A laboratory pump is opened and shut with a cam lever, which is a plain steel pin 5 mm across. Design the grip for its end.
- The pin ends 55 mm from the camshaft's axis.
- The lever swings through 180°. Out to 45 mm from the axis the pin passes 1 mm in front of the pump's housing, so the grip must stay outside that radius.
- Turning the lever takes up to 1.77 N m. The user should need no more than 50 N.
- The grip must not turn or work loose on the pin.
- It is wiped with 70% ethanol, and spills should find little to lodge in.
- We need 3,000 a year, one for each pump.

Only the last 10 mm of the pin is free for a grip. The handle starts 47 mm from the axis, 2 mm outside the housing's radius, and is 20 mm long. Its middle is then at 57 mm, and 1.77 / 0.057 = 31 N turns the lever, well under 50 N.

I turn it from 303 stainless bar. It stands ethanol without a coating, and a round part like this needs no tooling.

The bore is reamed to 4.98 mm, a press fit of 0.02 mm on the pin, so no screw or glue is needed. It holds 8 mm of pin and is 9 mm deep, so the pin doesn't bottom before the handle is in place.

The grip is 8 mm across. Towards the pin it tapers to 5.8 mm over 5.5 mm, which leaves a step of only 0.4 mm to wipe round. The outer end has a 0.5 mm chamfer.

The model, in OpenSCAD:

```openscad
// Lever handle. z runs outward along the pin, from the handle's inner end, which lies 47 mm from the camshaft's axis.

$fn = 96;

LEVER_D = 5;
HANDLE_D = 8;
HANDLE_L = 20;
HANDLE_CONE = 5.5;
HANDLE_DEPTH = 9;
PRESS = 0.02;

// A round piece from its corners [diameter, z].
module turned(profile) {
    rotate_extrude()
        polygon([for (p = profile) [p[0] / 2, p[1]]]);
}

turned([
    [0, HANDLE_DEPTH],
    [LEVER_D - PRESS, HANDLE_DEPTH],
    [LEVER_D - PRESS, 0],
    [LEVER_D + 0.8, 0],
    [HANDLE_D, HANDLE_CONE],
    [HANDLE_D, HANDLE_L - 0.5],
    [HANDLE_D - 1, HANDLE_L],
    [0, HANDLE_L]
]);
```
